Heights in mm above the panel face, on the valve axis.
- Job: carries 241 bar gas to a regulator valve and leads it off at up to 10.5 bar, with no dead pockets.
- Panel: two M5 screws, ±11.1 along the port line, 7 deep.
- Ports: opposite, height 19.05. Tubes 8 outside, 6 inside at the weld, meet the body 25 from the axis. Their nuts, 15.9 across flats, slide back to 19.
- Valve: 5.2 spring standing at 15.5; 5.9 poppet; 11 seat from 35.5 to 37; holder hub 10.9, widening from 40.5 to a 51 disc at 44, top at 47.
- Above 47: 55.8 diaphragm, then a 56 bonnet flange. Its 3 mm dowel lies radially at 51.3, 81° clockwise from the outlet.
- Cap nut: M62 x 1.5, from 35; bore 60.4 higher up, lip at 54. It presses the diaphragm with 21 kN.
- 4,000 a year.

The body must hold 241 bar, take welds and stay clean, so it is 316L turned from solid bar, then milled, honed and electropolished.

The inlet passage meets the 6 mm valve bore just above its floor, so no deep pocket is left below it. The outlet riser, 4 mm wide, stands 13 mm off the axis, with 8 mm of metal to the valve bore and 4 mm to the port recess.

Recesses of 21 mm diameter reach to 19 mm from the axis for the nuts. A stub in each brings the weld out to 25 mm, and a 6 mm counterbore leaves a 1 mm wall matching the tube.

The diaphragm seals on a raised land 0.2 mm wide on 52.8 mm: 21 kN / 33 mm² = 630 MPa, enough to coin it. A 56.1 mm register centres diaphragm and bonnet, and a 3.1 mm slot takes the dowel. The register's wall ends at 53, 1 mm short of the nut's lip, so the nut clamps the flange and not the body.

The model, in FreeCAD:

```python
"""Body."""

import math

import FreeCAD as App
import Part
from FreeCAD import Vector

BASE_D, BASE_AF, BASE_Z = 39, 32, 6.35
BODY_D, FLANGE_Z, DECK_Z = 53.5, 35.5, 46
CAP_THREAD = 62
MOUNT_THREAD, MOUNT_PITCH, MOUNT_SPAN, MOUNT_SINK = 5, 0.8, 22.2, 6  # two M5 panel screws
MOUNT_TAPPED, MOUNT_DRILLED = 7.6, 10
PORT_Z, FACE_X = 19.05, 47
RECESS_D = 21
RECESS_X, WELD_X, TUBE_D = 19, 25, 8  # the weld stub
WELD_BORE, WELD_LAND = 6, 2.5  # thins the wall to 1 on each side of the seam
SPIGOT_D, SPIGOT_Z, REGISTER_D = 59.5, 53, 56.1  # its bore centres diaphragm and bonnet
SEAL_D, SEAL_Z, SEAL_LAND, SEAL_RELIEF = 52.8, 47, 0.2, 0.2  # a raised land, coined at 630 MPa by 21 of the cap nut's 24 kN
CHAMBER_D, SWEEP = 52, 0.8  # the gas passes under the seat holder in this gap
POCKET_D, LEDGE_Z, POCKET_H, FUNNEL_D = 11, 35.5, 2.7, 13
VALVE_D, VALVE_Z, FLOOR_D, FLOOR_Z = 6, 16.5, 5.5, 15.5  # the inlet enters at the floor and sweeps the whole bore
OUTLET_D, OUTLET_X, INLET_END, OUTLET_END = 4, 13, 1, 11  # the riser, and where the port passages end
PORT_BORE = 4.6
HOLDER_RIM_Z = 44
HUB_Z = 40.5
DOWEL_L = 8
SLOT_W = 3.1
SLOT_Z = 47.5
VENT_ANGLE = -81
POINT_ANGLE = 140  # of a carbide drill


def rod(d, low, high, x=0):
    return Part.makeCylinder(d / 2, high - low, Vector(x, 0, low))


def turned(*corners):
    """A solid of revolution through the corners (diameter, height), closed along the axis."""
    points = [Vector(0, 0, corners[0][1])]
    points += [Vector(d / 2, 0, z) for d, z in corners]
    points += [Vector(0, 0, corners[-1][1]), points[0]]
    profile = Part.Face(Part.makePolygon(points))
    return profile.revolve(Vector(0, 0, 0), Vector(0, 0, 1), 360)


def drilled(d, depth):
    """A blind hole down from z = 0 that ends in the drill's point."""
    point = d / 2 / math.tan(math.radians(POINT_ANGLE / 2))
    tip = Part.makeCone(0, d / 2, point, Vector(0, 0, -depth - point))
    return rod(d, -depth, 0).fuse(tip)


def rims(piece, *places):
    """The round edges at each (diameter, height)."""
    circles = [e for e in piece.Edges if isinstance(e.Curve, Part.Circle)]
    return [e for e in circles for d, z in places
            if abs(e.Curve.Radius - d / 2) + e.Curve.Center.distanceToPoint(Vector(0, 0, z)) < 0.001]


body = turned((BASE_D, 0), (BASE_D, BASE_Z), (BODY_D, BASE_Z), (BODY_D, FLANGE_Z),
              (CAP_THREAD, FLANGE_Z), (CAP_THREAD, DECK_Z),
              (SPIGOT_D, DECK_Z + (CAP_THREAD - SPIGOT_D) / 2), (SPIGOT_D, SPIGOT_Z))
inner, outer, foot = SEAL_D - SEAL_LAND, SEAL_D + SEAL_LAND, SEAL_Z - SEAL_RELIEF
body = body.cut(turned(
    (POCKET_D, LEDGE_Z), (POCKET_D, LEDGE_Z + POCKET_H), (FUNNEL_D, HUB_Z - SWEEP), (CHAMBER_D, HOLDER_RIM_Z - SWEEP),
    (CHAMBER_D, SEAL_Z - (inner - CHAMBER_D) / 2), (inner, SEAL_Z), (outer, SEAL_Z), (outer, foot),
    (REGISTER_D, foot), (REGISTER_D, SPIGOT_Z)))
body = body.cut(rod(VALVE_D, VALVE_Z, LEDGE_Z))
body = body.cut(rod(FLOOR_D, FLOOR_Z, VALVE_Z))
body = body.makeChamfer(1, rims(body, (CAP_THREAD, FLANGE_Z)))
body = body.makeChamfer(0.5, rims(body, (BASE_D, 0), (BODY_D, BASE_Z), (SPIGOT_D, SPIGOT_Z), (REGISTER_D, SPIGOT_Z)))
body = body.makeFillet(0.5, rims(body, (CHAMBER_D, HOLDER_RIM_Z - SWEEP), (BODY_D, FLANGE_Z)))

for y in (-BASE_AF / 2 - 10, BASE_AF / 2):  # spanner flats
    body = body.cut(Part.makeBox(BASE_D, 10, BASE_Z, Vector(-BASE_D / 2, y, 0)))

for x in (-MOUNT_SPAN / 2, MOUNT_SPAN / 2):
    body = body.cut(Part.makeCone(MOUNT_SINK / 2, 0, MOUNT_SINK / 2, Vector(x, 0, 0)))
    body = body.cut(rod(MOUNT_THREAD, 0, MOUNT_TAPPED, x))
    body = body.cut(rod(MOUNT_THREAD - MOUNT_PITCH, 0, MOUNT_DRILLED, x))

for side, reach in (-1, INLET_END), (1, OUTLET_END):
    port = App.Placement(Vector(0, 0, PORT_Z), App.Rotation(Vector(0, 1, 0), 90 * side))
    recess = rod(RECESS_D, RECESS_X, FACE_X).cut(rod(TUBE_D, RECESS_X, WELD_X))
    passage = rod(PORT_BORE, reach, WELD_X)
    socket = drilled(WELD_BORE, WELD_LAND).translated(Vector(0, 0, WELD_X))
    for tool in (recess, passage, socket):
        body = body.cut(tool.transformed(port.toMatrix()))

body = body.cut(rod(OUTLET_D, PORT_Z, SEAL_Z, OUTLET_X))

slot = Part.makeBox(DOWEL_L, SLOT_W, SPIGOT_Z - SLOT_Z, Vector((REGISTER_D - DOWEL_L) / 2, -SLOT_W / 2, SLOT_Z))
body = body.cut(slot.rotated(Vector(0, 0, 0), Vector(0, 0, 1), VENT_ANGLE))

result = body.removeSplitter()
Part.show(result)
```
